- One of two arms that carry a spring's pull from behind the heel to the side of the foot.
- All positions are from the ankle axis at the foot's middle: x to the rear, z up, mm.
- Root: lies against the inner face of a foot plate, 56.8 left of the middle. M3 holes in the plate at x 22, 29.5 and 37, z 7. The ankle's M5 bolt passes at (0, 0). A 3 mm shell lines the plate's inner face up to z -8.
- Tip: lies against an 8.5 wide block on the middle plane. M3 screws at x 92.5 and 107, z -1 and 9.
- Keep clear of the heel, which reaches x 70 at the middle and is 33 to each side at x 20.
- Pull: 350 N on the pair at x 100, z 19, from upright to 36 degrees forward; no lasting bend.
- Sweat and knocks; four a year.

The pull sits 100 mm behind the ankle, and the heel stands in the way. So the arm runs straight back beside the ankle, turns in by about 50 degrees at x 44, and turns back at x 86 to lie on the block. It is a 22 mm high strip of 304 stainless, laser cut and bent twice. The holes at x 37 and 92.5 end 2.4 and 1.9 mm from a bend, less than the sheet's thickness, and bending would pull them oval. So they are drilled after it; all others are laser cut.

Upright bending is mild: 175 N × 56 mm at the first bend, over 3.42 × 22² / 6, is 36 MPa. The forward part of the pull bends the slanted strip across its thin side and twists it, and that sets the 3.42 mm. I estimate first yield at about 400 N on the pair, to be confirmed by a proof pull.

A tongue runs forward to the ankle bolt. About the middle root screw the moment is 12.3 N m. Over the 29.5 mm to the bolt that makes 420 N; between the outer screws alone, 15 mm apart, it would be 820 N.

The model, in build123d:

```python
"""Left lever arm. The origin is at the foot's middle, 4 mm above the ankle axis (LEVER_LIFT); x to the rear, y to the right, z up."""

from math import radians, sin, tan
from build123d import *

FRAME_T, LEVER_T = 2.66, 3.42
BEND_R = 4.5
M3_HOLE = 3.4
CUFF_HALF = 62
BUSH_FLANGE = 2.4
END_PLAY = 0.1
SLEEVE_BORE = 5.1
FRAME_FACE = CUFF_HALF - BUSH_FLANGE - END_PLAY
FRAME_BACK = FRAME_FACE - FRAME_T
LEVER, LEVER_LIFT, LEVER_H = 100, 4, 22
BLOCK_W = 8.5
TONGUE_R, LEVER_ROOT, LEVER_KNEE, LEVER_NECK, LEVER_END = 7, 17, 44, 86, 113
LEVER_PATH = [(-TONGUE_R, FRAME_BACK - LEVER_T / 2), (LEVER_KNEE, FRAME_BACK - LEVER_T / 2, BEND_R + LEVER_T / 2),
              (LEVER_NECK, (BLOCK_W + LEVER_T) / 2, BEND_R + LEVER_T / 2), (LEVER_END, (BLOCK_W + LEVER_T) / 2)]
ROOT_SCREWS = [(u, 3) for u in (22, 29.5, 37)]
TIP_SCREWS = [(LEVER + u, w) for u in (-7.5, 7) for w in (-5, 5)]
ROOT_HOLES = [(0, -LEVER_LIFT, SLEEVE_BORE), *[(*at, M3_HOLE) for at in ROOT_SCREWS]]
TIP_HOLES = [(*at, M3_HOLE) for at in (*TIP_SCREWS, (LEVER, -7))]
SPARE_HOLES = [(14, 2), (27, 2)]  # along the slanted part, from the knee


def chained(stations, closed=True):
    """A wire through stations: single points or three-point arcs, joined by straights."""
    edges = []
    for here, there in zip(stations, stations[1:] + [stations[0] if closed else None]):
        if len(here) == 3:
            edges.append(Edge.make_three_point_arc(*here))
        if there and (there[0] - here[-1]).length > 1e-5:
            edges.append(Edge.make_line(here[-1], there[0]))
    return Wire(edges)


def rounded(corners, closed=True):
    """A wire through corners (x, y) or (x, y, radius)."""
    points, stations = [Vector(*c[:2]) for c in corners], []
    for k, (p, corner) in enumerate(zip(points, corners)):
        if len(corner) == 2:
            stations.append([p])
            continue
        u, v, r = (points[k - 1] - p).normalized(), (points[(k + 1) % len(points)] - p).normalized(), corner[2]
        half = radians(u.get_angle(v)) / 2
        stations.append([p + u * r / tan(half), p + (u + v).normalized() * (r / sin(half) - r), p + v * r / tan(half)])
    return chained(stations, closed)


def outline(corners):
    return Face(rounded(corners))


def beside(path, gap):
    """The open path that runs at a gap to the left of another."""
    ways = [(Vector(*b[:2]) - Vector(*a[:2])).normalized() for a, b in zip(path, path[1:])]
    out = []
    for corner, u, v in zip(path, ways[:1] + ways, ways + ways[-1:]):
        p = Vector(*corner[:2]) + Vector(-(u + v).Y, (u + v).X) * gap / (1 + u.dot(v))
        out.append((p.X, p.Y, *[r - (gap if u.cross(v).Z > 0 else -gap) for r in corner[2:]]))
    return out


def strip(path, thickness):
    """The section of a sheet that is bent along a path."""
    return outline(beside(path, -thickness / 2) + beside(path, thickness / 2)[::-1])


def on_lever(side, along, up=0):
    """A place on the outside of an arm's slanted part: X toward the tip, Z outward."""
    knee, neck = (Vector(p[0], side * p[1]) for p in LEVER_PATH[1:3])
    way = (neck - knee).normalized()
    out = Vector(-way.Y, way.X) * side
    return Plane(knee + way * along + out * LEVER_T / 2 + Vector(0, 0, up), x_dir=way, z_dir=out).location


def lever_outline(end):
    """The arm seen from the side. A tongue runs forward to the ankle bolt, so that the three screws don't carry the moment alone."""
    half = LEVER_H / 2
    return outline([(-TONGUE_R, -half, TONGUE_R), (end, -half, half), (end, half, half), (LEVER_ROOT, half, 10), (-TONGUE_R, 1.5, TONGUE_R)])


side = -1

with BuildPart() as arm:
    with BuildSketch():
        add(strip([(u, side * y, *r) for u, y, *r in LEVER_PATH], LEVER_T))
    extrude(amount=LEVER_H, both=True)
    with BuildSketch(Plane.XZ):
        add(lever_outline(LEVER_END))
        for u, w, d in ROOT_HOLES + TIP_HOLES:
            with Locations((u, w)):
                Circle(d / 2, mode=Mode.SUBTRACT)
    extrude(amount=CUFF_HALF, both=True, mode=Mode.INTERSECT)
    with Locations(*[on_lever(side, *hole) for hole in SPARE_HOLES]):
        Cylinder(M3_HOLE / 2, 2 * LEVER_T + 1, mode=Mode.SUBTRACT)

result = arm.part
```
